The back of the instrument carries the power supply (900 g), fan (100 g) and mains inlet, and goes into the chassis from behind as one unit. x is from the centreline, to the right seen from the front; z is from the bench.

- Chassis: sides 297 mm apart inside, floor at z = 28.5. Screws come through the sides at z = 39 and 215, 11 mm ahead of the panel's rear face.
- Supply, inside: 232 x 81 mm, centred at z = 190, M3 threads at x = ±105, z = 160 and 220.
- Fan, inside: 92 mm square, centred at z = 79, holes 82.5 mm apart.
- Inlet, from behind: body 28 x 47.4 mm at (-105, 80), screws 20 mm either side.
- Network socket: window from x = 125.5 to 141, z = 61 to 79.
- Rear cover: screws from behind at x = ±132, z = 42 and 222.
- M4 earth studs: (-75, 125) and (-132, 150).

Quantity: 1,000 a year.

Supply, fan and inlet hang on one sheet, so they can be fitted on the bench, and the mains wired there. I laser-cut it from 1.5 mm galvanised steel and fold it into a shallow U. The cutting needs no tools of its own at 1,000 a year, and zinc needs no paint, so the earth joints stay bare metal.

The panel is 296.4 mm wide, which leaves 0.3 mm to each chassis side for sliding in. It starts 2 mm above the floor and ends level with the supply's top, 200 mm higher. The 18 mm flanges stiffen it and take the side screws.

The screws for chassis and cover arrive from outside, where no hand can hold a nut once the unit is in. Eight 4.2 mm holes therefore take clinch nuts, and two more do so for the inlet. Supply and fan have their own threads or bores, so they get plain clearance holes.

The fan's opening is 87 mm across. The inlet's cut-out is 28.6 x 48 mm, 0.3 mm clear all round.

The model, in build123d:

```python
"""Rear panel."""

from itertools import pairwise
from build123d import *

BACK = 152
DECK_Z = 170
DECK_T = 3
STEP_FRONT = -124
BUTTON_Z = 126
STATUS_X = -113
STATUS_Y = -120
STATUS_Z = 282
SHEET = 1.5
PCB = 1.6
STANDOFF = 8
CLINCH_D = 4.2
WASHER = 0.5
PANEL_PLAY = 0.3
PAN, SIDE, REAR, NOSE = 27, 150, 145, -138  # outer faces of the chassis
FLOOR = PAN + SHEET
CHEEK_Y = 25
ROCKER_PIN_Y = -133
ROCKER_HALF = 22
HOOK_X = 61
PIVOT_Y = 85
PIVOT_Z = 175
ARM = 110
LID_PAN = 176
LIP_Z = 201.5
RIB_X = 148
RIB_FRONT = -123
RIB_TOP = 304
LID_FLOOR = LID_PAN + SHEET
STRUT_Y = 45
BLOCK_Y = -40
SINK_Z = 141
SINK_T = 10
DUCT_HALF = 60
THROAT = 48
BAFFLE_Y = -103.5
FAN = 92
FAN_Z = 79
PAD = 0.2
PELTIER_T = 3.8
BASE_T = 1
BLOCK_H = 7.5
BLOCK_LOW = 2 * PAD + PELTIER_T + BASE_T
PLATE_H = 9.8
PLATEN_Z = SINK_Z + BLOCK_LOW + BLOCK_H + PLATE_H
BEAM = 60
BODY = 35
BODY_WALL = 6
BODY_H = 78
CAP_T = 3
LAMP_Z = 100
HEAD_L = 52
HEAD_W = 34
HEAD_TOP = 117
SPIGOT_D = 24
SPIGOT_L = 6
TUBE_L = 82
FILTER_PITCH = 20
CARRIER_Y = BODY + 8
CARRIER_T = 10
STEM = 12
RAIL_Z = 36
LEAD_Z = 15
STEPPER_X = 58
CAMERA_Y = 83
SHIFT = 2 * FILTER_PITCH
HOME_H = 5
BOARDS = {
    "Controller": ((0, 0), (180, 105), [(x, y) for x in (22, 110, 174) for y in (6, 99)], 3.2),
    "Optics board": ((-85, -24), (85, 24), [(x, y) for x in (-79, 79) for y in (-18, 18)] + [(0, -18)], 3.2),
    "LED board": ((-24, -24), (50, 24), [(0, -18.5), (0, 18.5)], 4.3),  # slid until its spots lie on the wells
    "Status board": ((-17, -27), (55, 17), [(-7, -21), (24, 10)], 3.2)}
REED_HOLE = 7
INLET_T = 2.5
SUPPLY_H = 81
SUPPLY_Z = 190
INLET_X = -105
INLET_Z = 80
NETWORK_X = 133.5
NETWORK_Z = 70
RIGHT, LEFT, AFT, FORE, UP, DOWN = (1, 0, 0), (-1, 0, 0), (0, 1, 0), (0, -1, 0), (0, 0, 1), (0, 0, -1)
XY = Plane.XY
XZ = Plane.XZ
CUT = Mode.SUBTRACT
UNDER = (Align.CENTER, Align.CENTER, Align.MAX)


def seats(way, *points):
    """Places whose z axis points that way."""
    return [Plane(point, z_dir=way).location for point in points]


def pairs(way, *points):
    """Seats on the right, then their mirror images on the left."""
    return seats(way, *points) + seats((-way[0], *way[1:]), *[(-x, y, z) for x, y, z in points])


def four(x, y, z=0):
    return [Pos(a, b, z) for a in (x, -x) for b in (y, -y)]


def within(frames, places):
    return [frame * place for frame in frames for place in places]


THERMAL, OPTICS, PLATEN = (Pos(0, BLOCK_Y, z) for z in (SINK_Z, LID_FLOOR, PLATEN_Z))
RAIL = OPTICS * Pos(0, BODY, RAIL_Z) * Rot(-90, 0, 0)
DRIVE = OPTICS * Pos(STEPPER_X, CARRIER_Y + CARRIER_T / 2)
STEPPER = DRIVE * Pos(SHEET, 0, LEAD_Z) * Rot(0, -90, 0)
CAMERA = OPTICS * Pos(0, CAMERA_Y + SHEET, BEAM) * Rot(90, 0, 0)
HOME = OPTICS * Pos(2 - SHIFT - STEM, CARRIER_Y + CARRIER_T / 2, 0)  # sees the carrier's stem 3 mm before the stop
FAN_AT, SUPPLY = (Pos(0, REAR - SHEET, z) * Rot(90, 0, 0) for z in (FAN_Z, SUPPLY_Z))
INLET = Pos(INLET_X, REAR, INLET_Z) * Rot(-90, 0, 0)
EARTHS = seats(FORE, (-75, REAR, 125), (-132, REAR, 150)) + seats(RIGHT, (-SIDE, 100, 205)) + seats(LEFT, (SHEET - ARM, 66, 189))
TUBES = [OPTICS * Plane((s * (HEAD_L / 2 - SPIGOT_L), 0, LAMP_Z), FORE, (s, 0, 0)).location for s in (1, -1)]
BRACKETS, ANCHORS = ([Pos(s * x, y, FLOOR) * Rot(0, 0, 90 - s * 90) for s in (1, -1)] for x, y in ((ROCKER_HALF + 0.3, ROCKER_PIN_Y), (ARM - SHEET, STRUT_Y)))
SWITCHES = [Pos(x, CHEEK_Y + SHEET, 175) * Rot(-90, 0, 0) for x in (126, -126)]
BOARD_AT = {
    "Controller": [Plane((SIDE - STANDOFF, REAR - 2.5, 45), FORE, LEFT).location],
    "Optics board": [Pos(0, -106, LID_PAN + STANDOFF)],
    "LED board": within(TUBES, [Pos(0, 0, TUBE_L + PCB) * Rot(180, 0, 0)]),
    "Status board": [Pos(STATUS_X, STATUS_Y + PCB, STATUS_Z) * Rot(90, 0, 0)]}


def board_holes(name, z, turn=0):
    return within(BOARD_AT[name], [Pos(x, y, z) * Rot(turn, 0, 0) for x, y in BOARDS[name][2]])


M3, SHORT_M3, TAPPING = "ISO7380 M3x6", "ISO7380 M3x5", "TAPPING 2.9x9.5"
SCREWS = {  # standard, and the seats of the heads
    "Plinth screw": (TAPPING, pairs(UP, (120, -110, FLOOR), (135, 105, FLOOR))),
    "Front screw": (TAPPING, pairs(AFT, *[(139, NOSE + SHEET, z) for z in (102, 140)])),
    "Base side screw": (TAPPING, pairs(LEFT, *[(SIDE - SHEET, y, z) for y in (-110, 10) for z in (60, 128)])),
    "Bracket screw": (M3, within(BRACKETS, [Pos(12, y, SHEET) for y in (-4.5, 4.5)])),
    "Anchor screw": (M3, within(ANCHORS, [Pos(7.5, y, SHEET) for y in (-11, 11)])),
    "Button screw": ("ISO7380 M3x8", seats(AFT, *[(0, STEP_FRONT + SHEET, BUTTON_Z - z) for z in (0, 30)])),
    "Baffle screw": (M3, pairs(UP, (48, BAFFLE_Y - 8, FLOOR + SHEET))),
    "Duct screw": (M3, pairs(UP, *[(DUCT_HALF + 8, y, FLOOR + SHEET) for y in (-85, 100)])),
    "Sink screw": ("ISO4762 M3x16", within([THERMAL], four(THROAT + 5, 48))),
    "Controller screw": (M3, board_holes("Controller", PCB)),
    "Panel screw": (M3, pairs(RIGHT, *[(SIDE, REAR - 11, z) for z in (39, 215)])),
    "Supply screw": (M3, within([SUPPLY * Rot(180, 0, 0)], four(105, 30, SHEET))),
    "Fan screw": ("TAPPING 4.8x13", within([FAN_AT * Rot(180, 0, 0)], four(41.25, 41.25, SHEET))),
    "Inlet screw": (M3, within([INLET], [Pos(x, 0, INLET_T) for x in (-20, 20)])),
    "Cover screw": ("ISO7380 M3x10", pairs(AFT, *[(132, BACK, z) for z in (42, 222)])),
    "Deck screw": ("ISO10642 M3x8", pairs(UP, (115, -75, DECK_Z), (133, 8, DECK_Z))),
    "Cheek screw": ("ISO7380 M3x12", within(SWITCHES, [Rot(180, 0, 0) * Pos(0, REED_HOLE, SHEET)])),
    "Pivot screw": ("ISO7380 M5x12", pairs(RIGHT, (SIDE, PIVOT_Y, PIVOT_Z))),
    "Striker screw": ("ISO4017 M3x6", pairs(FORE, (HOOK_X, NOSE - SHEET, 187))),  # a spanner reaches them from under the open lid
    "Shroud screw": ("ISO7380 M3x10", within([OPTICS * Rot(180, 0, 0)], four(20, BODY - BODY_WALL / 2, SHEET + 2))),
    "Cap screw": ("ISO7380 M3x8", within([OPTICS], four(20, BODY - BODY_WALL / 2, BODY_H + CAP_T))),
    "Head screw": ("ISO7380 M3x10", within([OPTICS * Rot(180, 0, 0)], four(HEAD_L / 2 - 4, HEAD_W / 2 - 4, -BODY_H))),
    "Splitter screw": ("ISO7380 M3x8", within([OPTICS], pairs(UP, (12, 22.5, BODY_H + CAP_T)))),
    "Wedge screw": ("ISO7380 M3x10", within([OPTICS], pairs(UP, (6, 0, HEAD_TOP)))),
    "Tube screw": ("ISO4026 M3x5", within([OPTICS], pairs(UP, ((HEAD_L - SPIGOT_L) / 2, 0, LAMP_Z + SPIGOT_D / 2 + 4.98)))),
    "LED screw": ("ISO7380 M3x8", board_holes("LED board", -WASHER, 180)),
    "Rail screw": ("ISO4762 M2x6", within([RAIL], [Pos(x, 0, 2.5) for x in (-22.5, 22.5)])),
    "Carrier screw": ("ISO4762 M2x12", within([RAIL], four(4, 6, CARRIER_Y + CARRIER_T - BODY))),
    "Stepper screw": ("ISO4762 M2x4", within([STEPPER], four(8, 8, SHEET))),
    "Drive screw": (SHORT_M3, within([DRIVE], [Pos(11, y, SHEET) for y in (-16, 16)])),
    "Home screw": ("ISO7380 M3x8", [HOME * Pos(0, 0, HOME_H)]),
    "Camera screw": (M3, within([CAMERA], four(17, 17, SHEET))),
    "Stand screw": (SHORT_M3, within([OPTICS], pairs(UP, (29, CAMERA_Y + 14, SHEET)))),
    "Optics board screw": (M3, board_holes("Optics board", PCB)),
    "Status screw": ("TAPPING 2.9x13", board_holes("Status board", 0, 180)),
    "Lid top screw": (TAPPING, pairs(DOWN, *[(138, y, RIB_TOP - SHEET) for y in (-85, -35)])),
    "Lid front screw": (TAPPING, pairs(AFT, *[(138, RIB_FRONT + SHEET, z) for z in (218, 285)])),
    "Lid side screw": (TAPPING, pairs(LEFT, *[(RIB_X - SHEET, y, z) for y in (-105, -35) for z in (215, 285)])),
    "Hood screw": (M3, pairs(DOWN, *[(137, y, LIP_Z - SHEET) for y in (-108, -55)]))}


def under(*names, frame=Location()):
    """The seats of these screws, as seen from a piece that stands at frame."""
    return [frame.inverse() * seat for name in names for seat in SCREWS[name][1]]


CLINCH_NUTS = [(sheet, seat * Pos(0, 0, -grip - SHEET) * Rot(180, 0, 0)) for sheet, grip, heads in (  # grip: what the screw clamps
    ("Chassis", SHEET, under("Bracket screw", "Anchor screw", "Baffle screw", "Duct screw")), ("Chassis", DECK_T, under("Deck screw")),
    ("Duct", SINK_T, under("Sink screw")), ("Splitter bracket", CAP_T, under("Splitter screw")),
    ("Rear panel", SHEET + PANEL_PLAY, under("Panel screw")), ("Rear panel", INLET_T, under("Inlet screw")), ("Rear panel", BACK - REAR, under("Cover screw")),
    ("Lid frame", SHEET, under("Striker screw", "Drive screw", "Stand screw")), ("Lid frame", HOME_H, under("Home screw")),
    ("Right hood rib", SHEET, under("Hood screw")[:2]), ("Left hood rib", SHEET, under("Hood screw")[2:])) for seat in heads]


def pad(sketch, plane, start, end, taper=0, mode=Mode.ADD):
    """Extrudes a sketch on one of the three main planes, from start to end along the third axis."""
    axis = Vector(*map(abs, plane.z_dir))
    solid = extrude([f if f.normal_at().Z > 0 else -f for f in sketch.faces()], abs(end - start), taper=taper, mode=Mode.PRIVATE)
    if (end - start) * axis.dot(plane.z_dir) < 0:
        solid = solid.mirror(XY)
    return add(Pos(axis * start) * plane.location * solid, mode=mode)


def prism(plane, start, end, *corners, r=0, taper=0, mode=Mode.ADD):
    """Extrudes a polygon, or the rectangle between two corners; r rounds it."""
    if len(corners) == 2:
        (a, b), (c, d) = corners
        corners = (a, b), (c, b), (c, d), (a, d)
    with BuildSketch() as outline:
        Polygon(*corners, align=None)
        if r:
            fillet(outline.vertices(), r)
    return pad(outline.sketch, plane, start, end, taper, mode)


def both(*half):
    """A symmetric outline from its right half."""
    return [*half, *[(-x, y) for x, y in reversed(half)]]


def strip(plane, start, end, *line):
    """Sheet that is bent along a line, with inner radii of one thickness; the metal lies to the line's left."""
    line = [Vector(point) for point in line]
    left = [(b - a).normalized().rotate(Axis.Z, 90) for a, b in pairwise(line)]
    other = [p + (m + n) * SHEET / (1 + m.dot(n)) for p, m, n in zip(line, left[:1] + left, left + left[-1:])]
    with BuildSketch() as section:
        Polygon(*line, *reversed(other), align=None)
        for p, q, m, n in zip(line[1:], other[1:], left, left[1:]):
            inner, outer = (q, p) if m.cross(n).Z > 0 else (p, q)
            fillet(section.vertices().sort_by_distance(inner)[0], SHEET)
            fillet(section.vertices().sort_by_distance(outer)[0], 2 * SHEET)
    pad(section.sketch, plane, start, end)


def holes(places, d, depth=8):
    with Locations(*places):
        Cylinder(d / 2, depth, align=UNDER, mode=CUT)


def clinch_holes(name):
    holes([place for sheet, place in CLINCH_NUTS if sheet == name], CLINCH_D, SHEET)


half = SIDE - SHEET - PANEL_PLAY
with BuildPart() as panel:
    strip(XY, FLOOR + 2, SUPPLY_Z + SUPPLY_H / 2, *both((half, REAR - 18), (half, REAR)))
    prism(XZ, REAR - SHEET, REAR, (INLET_X - 14.3, INLET_Z - 24), (INLET_X + 14.3, INLET_Z + 24), r=0.5, mode=CUT)
    prism(XZ, REAR - SHEET, REAR, (NETWORK_X - 8, NETWORK_Z - 9), (NETWORK_X + 7.5, NETWORK_Z + 9), r=0.5, mode=CUT)
    holes(seats(AFT, (0, REAR, FAN_Z)), FAN - 5)
    holes(under("Fan screw"), 5.2)
    holes(under("Supply screw"), 3.4)
    holes(within(EARTHS[:2], [Pos(0, 0, SHEET)]), 4)
    clinch_holes("Rear panel")

result = panel.part
```
